- One of two upright side plates that carry a telescope mount's tilting head. Datum: turntable centre, x away from the pole, z from the turntable's top. Inner face 15 mm from the mid-plane.
- Head pivot at x = 25.5, z = 54: a bush with an 11 mm square head, 6.5 high, corner radius 3, and a 7.95 mm shank. A 23 mm washer bears on the inner face.
- The head's flat round end, 74 mm across, passes 20.5 mm from the pivot, from 10° to 90° above the horizon.
- A 6 mm stop pin, 15 mm from the pivot on the pole side, enters 5 mm and must stop at both those angles.
- Swivel pin at x = 46, z = 28.3: 7.95 mm journal, entering 4.5 mm, 415 N.
- M6 thumb screw through at x = 39, z = 4.5.
- M5 screws from below at x = -14, 14, 28, 5 mm from the inner face. Sideways tipping: 300 N up or down.
- Outdoors.

The head's end face sweeps past 20.5 mm from the pivot, so the cheek is rounded to 20 mm there and drops straight to a low toe, which widens the foot. It is milled from 10 mm 6061 plate and anodised.

The bush's head sinks flush into a square recess that keeps it from turning, with 3.5 mm of metal left beneath. The recess has 3 mm corners, which an ordinary end mill leaves.

On the inner face, a groove 6.4 mm wide and 5.5 deep guides the stop pin, and its ends stop it at 10° and 90°. The groove begins 11.8 mm from the pivot, just outside the washer's 11.5.

The swivel pin's hole is blind, 5 mm deep, so the two cheeks hold the pin captive. Its pressure is 415 / (8 x 4.5) = 12 N/mm².

Six shallow drilled pockets ring the pivot outside. Where they cross the groove, their points leave only 0.75 mm.

The part in CadQuery (millimetres):

```python
"""Near cheek. Drawn as seen from the side, with its inner face on z = 0.

The turntable's centre is x = 0 and its top is y = 16, so heights here are 16 more than in the brief.
"""

import math
import cadquery as cq

LATITUDE = 41
LATITUDES = (10, 90)
PIVOT_X, PIVOT_Z = 25.5, 70
PITCH = {2: 0.4, 3: 0.5, 4: 0.7, 5: 0.8, 6: 1, 12: 1.75}
BASE_T = 9
PLATE_T = 7
DECK = BASE_T + PLATE_T
POST_X = 39
THUMB_Z = 20.5
THUMB = (6, 30, 9, 13, 18.5, 5)  # thread and its length, neck and its length, head and its length
CHEEK_T = 10
CHEEK_R = 20
CHEEK_EDGE = 0.8
CHEEK_ROUND = 4.5
TOE, KNEE_Z, TAIL, HEEL_X = (-34.5, 27.5), 34, (56.5, 47), 45.5
CHEEK_SCREWS_X, CHEEK_THREAD = (-14, 14, 28), 10.5
DIMPLE_D, DIMPLE_R, DIMPLE_DEEP, DIMPLE_EDGE = 7.5, 13, 1.5, 0.35
SQUARE, SQUARE_R, SQUARE_H, SQUARE_PLAY = 11, 3, 6.5, 0.1
PIVOT_D = 8
STOP_R = 15
STOP_D = 6
GROOVE_W = 6.4
GROOVE_DEEP = 5.5
LUG_ARM = 34
SWIVEL_X = 46
TRUNNION_D = 8
TRUNNION_L = 4.5


def polar(r, angle):
    return r * math.cos(math.radians(angle)), r * math.sin(math.radians(angle))


def circle_of(pcd, count, start=0):
    return [polar(pcd / 2, start + k * 360 / count) for k in range(count)]


DIMPLES = [(PIVOT_X + x, PIVOT_Z + z) for x, z in circle_of(2 * DIMPLE_R, 6)]
SWIVEL_Z = PIVOT_Z - LUG_ARM * math.cos(math.radians(LATITUDE))


def drilled(d, depth, *mouth):
    """A blind hole that ends in the drill's point, below the given profile of its mouth."""
    profile = [(0, 0), *mouth, (d / 2, -depth), (0, -depth - 0.3 * d)]
    return cq.Workplane("XZ").polyline(profile).close().revolve(360, (0, 0), (0, 1))


def tapped(d, depth):
    """A blind thread, with two pitches of core hole under it."""
    core = d - PITCH[d]
    return drilled(core, depth + 2 * PITCH[d], (d / 2, 0), (d / 2, -depth), (core / 2, -depth))


def arc_slot(plane, r, middle, sweep, width):
    start, end = middle - sweep, middle + sweep
    inner, outer = r - width / 2, r + width / 2
    return (
        plane.moveTo(*polar(inner, start))
        .threePointArc(polar(inner, middle), polar(inner, end))
        .tangentArcPoint(polar(outer, end), relative=False)
        .threePointArc(polar(outer, middle), polar(outer, start))
        .tangentArcPoint(polar(inner, start), relative=False)
        .close()
    )


def tangent(point, centre, r, side):
    x, y = point[0] - centre[0], point[1] - centre[1]
    angle = math.atan2(y, x) + side * math.acos(r / math.hypot(x, y))
    return centre[0] + r * math.cos(angle), centre[1] + r * math.sin(angle)


def near(point):
    return cq.selectors.NearestToPointSelector((*point, CHEEK_T / 2))


pivot, knee = (PIVOT_X, PIVOT_Z), (PIVOT_X - CHEEK_R, KNEE_Z)
side = [(knee[0], PIVOT_Z), knee, TOE, (TOE[0], DECK), (HEEL_X, DECK), TAIL, tangent(TAIL, pivot, CHEEK_R, 1)]
cheek = (
    cq.Workplane("XY")
    .polyline(side)
    .threePointArc((PIVOT_X, PIVOT_Z + CHEEK_R), side[0])
    .close()
    .extrude(CHEEK_T)
    .edges(near(knee) + near(TOE) + near(TAIL))
    .fillet(CHEEK_ROUND)
    .faces("|Z")
    .edges("not <Y")
    .chamfer(CHEEK_EDGE)
)

dimple = drilled(DIMPLE_D, DIMPLE_DEEP, (DIMPLE_D / 2 + DIMPLE_EDGE, 0), (DIMPLE_D / 2, -DIMPLE_EDGE)).val()
cheek = cheek.cut(
    cq.Workplane("XY", origin=(0, 0, CHEEK_T))
    .pushPoints(DIMPLES)
    .eachpoint(lambda loc: dimple.moved(loc), True)
)

cheek = cheek.cut(
    cq.Workplane("XY", origin=(*pivot, CHEEK_T))
    .rect(SQUARE + 2 * SQUARE_PLAY, SQUARE + 2 * SQUARE_PLAY)
    .extrude(-SQUARE_H)
    .edges("|Z")
    .fillet(SQUARE_R)
)

# the stop pin's groove
groove = arc_slot(
    cq.Workplane("XY", origin=(*pivot, 0)),
    STOP_R,
    180 - sum(LATITUDES) / 2,
    (LATITUDES[1] - LATITUDES[0]) / 2 - math.degrees((GROOVE_W - STOP_D) / 2 / STOP_R),
    GROOVE_W,
).extrude(GROOVE_DEEP)
cheek = cheek.cut(groove)

for d, at, depth in (
    (PIVOT_D, pivot, CHEEK_T),
    (THUMB[0], (POST_X, THUMB_Z), CHEEK_T),
    (TRUNNION_D, (SWIVEL_X, SWIVEL_Z), TRUNNION_L + 0.5),
):
    cheek = cheek.cut(cq.Workplane("XY", origin=(*at, 0)).circle(d / 2).extrude(depth))

screw = tapped(5, CHEEK_THREAD).val()
cheek = cheek.cut(
    cq.Workplane("XZ", origin=(0, DECK, CHEEK_T / 2))
    .pushPoints([(x, 0) for x in CHEEK_SCREWS_X])
    .eachpoint(lambda loc: screw.moved(loc), True)
)

result = cheek
```
